Background: the worktop of a tea cabinet is a frame, 800 x 500 mm outside, round a flat panel. This part is its front member. Sizes are from the front edge, mid-length and the underside.

- The worktop surface lies 40 up.
- The side members are 50 wide and meet this one on 45° cuts at the outer corners. Each cut face has two 8 mm holes, 16 deep, 22 and 38 from the outer edge and 14 up.
- The panel's edge is 50 back. Its tongue is 6 thick, reaches 7.6 further forward, and has its upper face 34 up. The panel is flush with the worktop.
- The cabinet's front rail below is 45 deep, with its face in line with the front edge. It has 8 mm holes at ±100 and ±300, 22.5 back.
- Hands and sleeves rub the front edge; water gets spilled on the surface.
- Quantity: 300 a year.

This member hides the panel's edge and ties the top to the cabinet. It is cherry, 50 x 40 mm and 800 mm long, with the grain along the front, so its length hardly changes with the seasons.

Both ends are mitred, so no end grain shows. A glued mitre alone is weak, so each has two 8 mm dowels, set low to stay clear of the panel groove. That groove is 6.2 mm wide and 8 mm deep: 0.2 mm over the tongue keeps the panel level with the frame before sanding.

Four 8 mm holes in the underside match the rail below. A recess 4 mm deep and 7 mm high along the lower front edge makes a shadow line, so a small misalignment with the rail doesn't show. The upper front edge is rounded to 2 mm for hands and varnish. Moulding, grooving and boring are all router work.

CAD program (CadQuery, mm):

```python
"""Top front rail."""

import cadquery as cq

LEFT = -1
RIGHT = 1
WIDTH = 800
POST_D = 45
TOP_T = 40
FIT, END_GAP = 0.2, 1
GROOVE_D = 8
DOWEL_D, DOWEL_L = 8, 30
TOP_RAIL_W = 50
TONGUE_T, TONGUE_DOWN = 6, 6  # gauged from the top face, whatever the sheet's thickness
TOP_R, WAIST_H, WAIST_D = 2, 7, 4
TOP_DOWEL_XS, TOP_MITRE_DOWELS = (-300, -100, 100, 300), ((22, 14), (38, 14))

length = WIDTH
hole_depth = DOWEL_L / 2 + END_GAP

member = (
    cq.Workplane("XY")
    .box(length, TOP_RAIL_W, TOP_T, centered=(True, False, False))
    .edges("|X and <Y and >Z")
    .fillet(TOP_R)
)

# mitred ends
plan = (
    cq.Workplane("XY")
    .polyline([
        (-length / 2, 0),
        (length / 2, 0),
        (length / 2 - TOP_RAIL_W, TOP_RAIL_W),
        (-length / 2 + TOP_RAIL_W, TOP_RAIL_W),
    ])
    .close()
    .extrude(TOP_T)
)
member = member.intersect(plan)

# rebate along the bottom front edge
rebate = cq.Workplane("XY").box(length, WAIST_D, WAIST_H, centered=(True, False, False))
member = member.cut(rebate)

# groove in the back face, open at both mitres
groove = (
    cq.Workplane("XY", origin=(0, TOP_RAIL_W - GROOVE_D, TOP_T - TONGUE_DOWN - TONGUE_T / 2))
    .box(length, GROOVE_D, TONGUE_T + FIT, centered=(True, False, True))
)
member = member.cut(groove)

# dowel holes in the underside
dowel_holes = (
    cq.Workplane("XY")
    .pushPoints([(x, POST_D / 2) for x in TOP_DOWEL_XS])
    .circle(DOWEL_D / 2)
    .extrude(hole_depth)
)
member = member.cut(dowel_holes)

# dowel holes square to the mitres
for end in (LEFT, RIGHT):
    for y, z in TOP_MITRE_DOWELS:
        mouth = cq.Plane(origin=(end * (length / 2 - y), y, z), xDir=(0, 0, 1), normal=(-end, -1, 0))
        member = member.cut(cq.Workplane(mouth).circle(DOWEL_D / 2).extrude(hole_depth))

result = member
```
